A steel slide, 2.92 mm thick, drives a disposable needle rod through this piece, 117 times a second over 2.75 mm. Taking the rod's rear end as datum, the slide's front end lies nominally 3.5 mm behind, but the distance must be adjustable at assembly because it sets the pen's zero depth. The rod's tail is 2.6 mm thick with a rounded end, and a 4.6 mm collar begins 2.8 mm ahead; the surrounding bore is 7.2 mm, and a fixed face lies 10.5 mm behind when the piece is fully back. The rod pushes back with up to 3.5 N, a new rod must find its place unaided, stray serum must be kept off the slide, and 2,000 are made a year.

Its mass is reversed on every stroke, so the cup is turned from aluminium and weighs about 0.3 g.

The front is a dish 4 mm wide and 1.5 mm deep. It leaves 0.7 mm round the rod's tail, enough to catch a new rod that enters off centre. The rim stays 1.3 mm short of the collar. At 5.8 mm across, the cup covers the slide's end from serum running down the rod and still clears the bore by 0.7 mm.

The back is a 3 mm socket, 4.8 mm deep. At the nominal setting 4 mm of the slide is in it and 0.8 mm is spare, so the cup can be moved against a gauge while the adhesive sets. No threads or shims are needed.

The neck is 4.6 mm thick, which leaves 0.8 mm of wall, and ends 3 mm ahead of the fixed face.

CAD program (CadQuery, mm):

```python
"""Piston cup."""

import cadquery as cq

EDGE = 0.2
CUP_D, CUP_RIM, CUP_DISH, CUP_FLOOR, CUP_NECK, CUP_END, SLIDE_BORE = 5.8, 1.5, 4, 2.7, 4.6, 7.5, 3
# (x, diameter) along the cup's axis
CUP_SECTION = [
    (0, 0),
    (0, CUP_DISH),
    (-CUP_RIM, CUP_DISH),
    (-CUP_RIM, CUP_D - 2 * EDGE),
    (-CUP_RIM + EDGE, CUP_D),
    (1, CUP_D),
    (2, CUP_NECK),
    (CUP_END - EDGE, CUP_NECK),
    (CUP_END, CUP_NECK - 2 * EDGE),
    (CUP_END, SLIDE_BORE),
    (CUP_FLOOR, SLIDE_BORE),
    (CUP_FLOOR, 0),
]

result = (
    cq.Workplane("XY")
    .polyline([(x, d / 2) for x, d in CUP_SECTION])
    .close()
    .revolve(360, (0, 0, 0), (1, 0, 0))
)
```
